Between a coloured taper and a ball, our toy robot's antenna needs a bright ring that looks like turned metal.

It slides on a 3.2 mm round mast. Counting from the top of the taper, which is a flat face 5.2 mm across, the ball's underside sits 3.9 mm higher. The ball grips the mast and keeps the ring in place, so the ring itself must go on without force. There is no load beyond handling, and indoor use only.

Make it cheap: a real metal ring is out of the question at two per robot and 50,000 robots a year.

Metal is ruled out by cost, so the ring is moulded in ABS and gets a coat of silver paint on the outside. The bore is masked, so paint can't tighten it.

To look turned, it has a V-shaped groove round its middle, 6.2 mm across at the bottom between two rims of 7.6 mm, with chamfered outer edges. A mould that opens along the axis couldn't release that groove. The two halves therefore open sideways, and a side core from each face forms half of the bore.

The ring is 3.9 mm high, as the stack asks. The bore narrows from 3.4 mm at the faces to about 3.33 mm in the middle, which clears the 3.2 mm mast and lets both cores draw.

The part in build123d (millimetres):

```python
"""Collar. Z = 0 is the middle of its height, 1.95 above the top of the taper."""

from math import radians, tan
from build123d import *

THIN = 3.9                      # height of the ring
BAR = 3.2
DRAFT = 1
SLOPE = tan(radians(DRAFT))


def outline(points):
    with BuildSketch() as sketch:
        Polygon(*points, align=None)
    face = sketch.sketch.face()
    return face if face.normal_at().Z > 0 else -face


def turned(points):
    """A solid of revolution about Z through (radius, height)."""
    with BuildPart() as part:
        revolve(Plane.XZ * outline(points), Axis.Z)
    return part.part


def both_ends(points):
    return [*points, *[(r, -z) for r, z in reversed(points) if z]]


def peg(d, start, end, at=(0, 0)):
    """A round boss or core pin that narrows from start to end."""
    return Pos(*at) * turned([(0, start), (d / 2, start), (d / 2 - SLOPE * abs(end - start), end), (0, end)])


with BuildPart() as collar:
    add(turned(both_ends([(0, THIN / 2), (3.5, THIN / 2), (3.8, 1.6), (3.8, 0.9), (3.1, 0.25)])))
    add([peg(BAR + 0.2, end * THIN / 2, 0) for end in (1, -1)], mode=Mode.SUBTRACT)

result = collar.part
```
